The tool rotation of a small robot is driven by a toothed belt from a gearhead. This is the driving wheel. Datum: the shoulder on the gearhead shaft, which points down.

- Shaft: 10 mm diameter, 12.5 mm long below the shoulder, with a 3 × 3 × 10 mm key.
- Belt: HTD 5M, 10 mm wide, its middle 7 mm below the shoulder.
- Driven wheel: 36 teeth, turning at half this wheel's speed. It has a flange under the belt and none above.
- Torque: 3.5 N m peak, in both directions.
- Assembly: the gearhead comes down from above with this wheel on it, into a belt already in place.
- Room: 40 mm across; a fixed plate lies 3.5 mm above the shoulder.
- It must not slide off the shaft.
- Quantity: 1,200 a year.

Half the speed at a 36-tooth wheel means 18 teeth here, 27.5 mm over the tips. I turn the wheel from 6061-T6, mill the teeth and broach the keyway.

The toothed rim is 11 mm wide for the 10 mm belt. Its only flange is on top, 32 mm across. The wheel can therefore enter the waiting belt from above, while the driven wheel's flange keeps the belt from dropping.

The key carries the torque: 3.5 N m at 5 mm radius is 700 N, or 700 / (1.2 × 7) = 83 MPa on the hub's side of the keyway, well within the alloy's strength.

An M4 set screw opposite the key stops the wheel sliding. It enters through a tooth groove, and a 6 mm screw ends 0.55 mm below the groove's floor, clear of the belt.

CAD program (CadQuery, mm):

```python
"""J4 motor pulley: the driving wheel of the tool's rotation.

z points up along the shaft's axis, and the shoulder on the gearhead shaft is at z = 262.5.
"""

import math
import cadquery as cq

LEAD_IN = 0.5
GEARHEAD_SHAFT = 10
SMALL_KEY = 3
SMALL_KEYWAY = 1.4
SPLINE_FACE = 250
BELT_PITCH = 5
PITCH_LINE = 0.57
GROOVE_DEEP, GROOVE_R, GROOVE_FLARE, TOOTH_R, RIM_STOCK = 2.2, 1.6, 7, 0.5, 0.1  # its groove: bottom radius, flank angle, tip radius
J4_TEETH = (36, 18)
PULLEY_WIDE = 11
PULLEY_FLANGE = 1.5
J4_PULLEY_Z = SPLINE_FACE
J4_PLATE_Z = 266
J4_SET_SCREW = 4


def tip_radius(teeth):
    return teeth * BELT_PITCH / math.tau - PITCH_LINE


def tangents(circles):
    """For each circle of an outline: the points where the outline meets it, is half way round it and leaves it."""
    ways = [math.atan2(b[1] - a[1], b[0] - a[0]) - math.acos((a[2] - b[2]) / math.dist(a[:2], b[:2]))
            for a, b in zip(circles, circles[1:] + circles[:1])]
    arcs = []
    for (x, y, r), come, go in zip(circles, ways[-1:] + ways, ways):
        turn = (go - come) % math.tau if r > 0 else -((come - go) % math.tau)
        arcs.append([(x + r * math.cos(a), y + r * math.sin(a)) for a in (come, come + turn / 2, go)])
    return arcs


def groove_circles(teeth, turn=0):
    """One groove: the rounded tip before it, its bottom, and the tip after it."""
    bottom, tip = tip_radius(teeth) - GROOVE_DEEP + GROOVE_R, tip_radius(teeth) - TOOTH_R
    half = GROOVE_FLARE + math.degrees(math.asin((GROOVE_R + TOOTH_R - bottom * math.sin(math.radians(GROOVE_FLARE))) / tip))
    return [(centre * math.cos(math.radians(turn + angle)), centre * math.sin(math.radians(turn + angle)), r)
            for centre, angle, r in ((tip, -half, TOOTH_R), (bottom, 0, -GROOVE_R), (tip, half, TOOTH_R))]


def groove_cutter(teeth, z):
    """A ring around the toothed outline."""
    arcs = tangents([circle for k in range(teeth) for circle in groove_circles(teeth, 360 * k / teeth)])
    ring = cq.Workplane("XY", origin=(0, 0, z)).circle(tip_radius(teeth) + 1).moveTo(*arcs[0][0])
    for start, middle, end in arcs:
        if start != arcs[0][0]:
            ring = ring.lineTo(*start)
        ring = ring.threePointArc(middle, end)
    return ring.close().extrude(PULLEY_WIDE)


def make_j4_motor_pulley():
    tip = tip_radius(J4_TEETH[1])
    bore, rim, flange = GEARHEAD_SHAFT / 2, tip + RIM_STOCK, round(tip + 2.5)
    bottom, shoulder = J4_PULLEY_Z, J4_PULLEY_Z + PULLEY_WIDE
    top = shoulder + PULLEY_FLANGE

    pulley = (
        cq.Workplane("XZ")
        .polyline([
            (bore, bottom),
            (rim - LEAD_IN, bottom),
            (rim, bottom + LEAD_IN),
            (rim, shoulder),
            (flange, shoulder),
            (flange, top),
            (bore + LEAD_IN, top),
            (bore, top - LEAD_IN),
        ])
        .close()
        .revolve(360, (0, 0, 0), (0, 1, 0))
    )
    pulley = pulley.cut(groove_cutter(J4_TEETH[1], J4_PULLEY_Z))

    keyway = (
        cq.Workplane("XY", origin=(0, -SMALL_KEY / 2, J4_PULLEY_Z))
        .box(bore + SMALL_KEYWAY, SMALL_KEY, J4_PLATE_Z - J4_PULLEY_Z, centered=False)
    )  # DIN 6885

    # Into a pulley's bore, opposite its key.
    set_screw = (
        cq.Workplane("YZ", origin=(-tip, 0, J4_PULLEY_Z + PULLEY_WIDE / 2))
        .circle(J4_SET_SCREW / 2)
        .extrude(tip - 3)
    )
    return pulley.cut(keyway).cut(set_screw)


result = make_j4_motor_pulley()
```
